- Fills the back of one 2.6 mm layer in a folding knife, stops a swinging arm when open, and throws it open from shut.
- Datum: the arm's pivot; "up" is toward the handle's back edge, which is 10 mm up there and rises 1 degree toward the rear. The handle ends 129.5 mm back.
- Cross pins, back / up: 66.5 / 8.1 (2.4 mm), 123 / 1.5 (2.97 mm), 124.5 / 7.8 (1.9 mm).
- The arm is 2.5 mm thick, with a round root of 7.5 mm radius. Open, its shoulder arrives 3.5 mm ahead of the pivot, 7.7 to 9.3 mm up.
- Shut, the arm's inner edge is 4.7 mm up at 10 mm back, 1.2 mm at 75 and 0 at 120.
- Opening takes 0.16 J at worst. Push only near the pivot, over the first 50 degrees.
- Stop load: up to 15 N·m, estimated.
- Salt water, oil. 1,000 a year, tight cost.

One piece can be both stop and spring if a prong is cut free along its inner side. It is laser cut in its relaxed shape from 420 stainless, hardened and tempered to 48 HRC, and ground.

The prong is rooted 96 mm back and ends in a 2 mm round nose that bears on the arm 10 mm from the pivot. Shutting the arm bends it 9.6 mm, to an estimated 66 N: ½ × 66 × 9.6 = 0.32 J, about twice what is needed. It tapers from 4.7 mm deep at the root to 2.7 mm at 50 mm back, where the stress is 66 × 40 / 3.1 = 850 MPa; I estimate 940 MPa at the slit's round end. The prong is 2.5 mm thick, to run free; the rest is 2.6 mm and spaces the walls.

The front end meets the arm's shoulder over 1.5 × 2.5 mm. At 15 N·m that is about 1,750 N, or 470 MPa. A hole 28 mm back takes a 1.5 mm dowel that keeps this end from bowing.

The model, in FreeCAD:

```python
"""Back bar. x runs forward from the arm's pivot, y up from the handle's centre line, which is 1.5 mm above the pivot."""

import FreeCAD as App
import Part
from FreeCAD import Vector
from math import cos, radians, sin, tan

FRONT, REAR, END_R = 10.5, -129.5, 18
HALF, TAPER = 8.5, 1  # half the handle's height at the pivot; degrees a side
LAYER, TOOL = 2.6, 2.5  # the bar spaces the walls, and the arm runs between them
PIVOT, REAR_PIN, CENTRE_PIN, BAIL_PIN = (0, -1.5), (-123, 0), (-66.5, 6.6), (-124.5, 6.3)
PIVOT_D = 3
CENTRE_D = 2.5
PIN_D = 2
PLAY = 0.1
RELIEF = 0.5
SHOULDER = 3.5  # where the bar ends, ahead of the pivot
ARM_POSE = 48.8
ARM_INNER = 4.5
DISC_R = 7.5
BAR_GAP, BAR_EDGE, LOBE, HEEL_Y, SLIT, BLEND = 0.3, 5.1, 4.5, -1, 2.4, 3.5
BAR_STEPS = (-2, -22, -58, CENTRE_PIN[0], -80)
BAR_DOWEL = (-28, 6.7)
BAR_DOWEL_D = 1.5
KICK_ROOT, KICK_MID, KICK_DEPTHS = (-96, -0.6), (CENTRE_PIN[0], -0.4), (4.7, 3.4)  # 66 N on the shut arm, 0.32 J of throw, 850 MPa (940 at the root)
KICK_NOSE, KICK_NECK, KICK_ARM = 1, (192, 80), 10  # only its round nose bears on the arm
KICK_BOX = [(KICK_ROOT[0], -HALF), (0, LOBE - PLAY)]
BAR_HOLES = [(REAR_PIN, PIVOT_D), (CENTRE_PIN, CENTRE_D), (BAIL_PIN, PIN_D), (BAR_DOWEL, BAR_DOWEL_D + PLAY)]


def half(x):
    return HALF - x * tan(radians(TAPER))


def turned(point, angle):
    (x, y), a = point, radians(angle)
    return Vector(x * cos(a) - y * sin(a), x * sin(a) + y * cos(a), 0)


def arc(start, middle, end):
    return Part.Arc(Vector(*start), Vector(*middle), Vector(*end)).toShape()


def lines(points):
    return Part.makePolygon([Vector(*point) for point in points]).Edges


def plate(edges, thickness):
    """A plate with the given closed outline, centred on z = 0."""
    face = Part.Face(Part.Wire(edges))
    return face.extrude(Vector(0, 0, thickness)).translated(Vector(0, 0, -thickness / 2))


def corner_edges(plate, corners):
    """The plate's upright edges at the given corners."""
    return [
        edge
        for edge in plate.Edges
        if any(edge.CenterOfMass.distanceToPoint(Vector(*corner)) < 1e-3 for corner in corners)
    ]


def outline(x0=REAR - 1, x1=FRONT + 1):
    """The handle's outline between two places."""
    rear, front = REAR + END_R, FRONT - END_R
    ends = plate(
        [
            arc((rear, END_R), (REAR, 0), (rear, -END_R)),
            *lines([(rear, -END_R), (front, -END_R)]),
            arc((front, -END_R), (FRONT, 0), (front, END_R)),
            *lines([(front, END_R), (rear, END_R)]),
        ],
        2 * LAYER,
    )
    sides = lines([(x0, -half(x0)), (x1, -half(x1)), (x1, half(x1)), (x0, half(x0)), (x0, -half(x0))])
    return plate(sides, 2 * LAYER).common(ends)


def back_bar():
    """Its end stops the open arm. The kick spring stands free, its tip on the arm's inner edge; the shut arm bends it straight."""
    nose = Vector(*PIVOT) + turned((-KICK_ARM, ARM_INNER + KICK_NOSE), ARM_POSE)
    root, mid = [(x, y + depth) for (x, y), depth in zip((KICK_ROOT, KICK_MID), KICK_DEPTHS)]
    neck, top = [nose + turned((KICK_NOSE, 0), angle) for angle in KICK_NECK]
    slit, inner = (root[0], root[1] + SLIT), PIVOT[1] + DISC_R + BAR_GAP
    steps = list(zip(BAR_STEPS, (inner, BAR_EDGE, BAR_EDGE, LOBE, slit[1])))
    bar = plate(
        [
            arc(KICK_ROOT, KICK_MID, neck),
            arc(neck, nose + Vector(KICK_NOSE, 0, 0), top),
            arc(top, mid, root),
            arc(root, (root[0] - SLIT / 2, root[1] + SLIT / 2), slit),
            *lines(
                [
                    slit,
                    *reversed(steps),
                    (SHOULDER, inner),
                    (SHOULDER, 2 * HALF),
                    (REAR - 1, 2 * HALF),
                    (REAR - 1, HEEL_Y),
                    (REAR, HEEL_Y),
                    KICK_ROOT,
                ]
            ),
        ],
        LAYER,
    )
    bar = bar.makeFillet(BLEND, corner_edges(bar, steps[-2:]))  # the other steps are too slight to need a blend
    bar = bar.makeFillet(RELIEF, corner_edges(bar, [neck]))
    return bar.common(outline())


bar = back_bar()
for (x, y), d in BAR_HOLES:
    bar = bar.cut(Part.makeCylinder(d / 2, 2 * LAYER, Vector(x, y, -LAYER)))

(kick_x0, kick_y0), (kick_x1, kick_y1) = KICK_BOX
for z in (TOOL / 2, -TOOL / 2 - LAYER):  # the kick spring is as thin as the arm, to run free
    bar = bar.cut(Part.makeBox(kick_x1 - kick_x0, kick_y1 - kick_y0, LAYER, Vector(kick_x0, kick_y0, z)))

result = bar.removeSplitter()
Part.show(result)
```
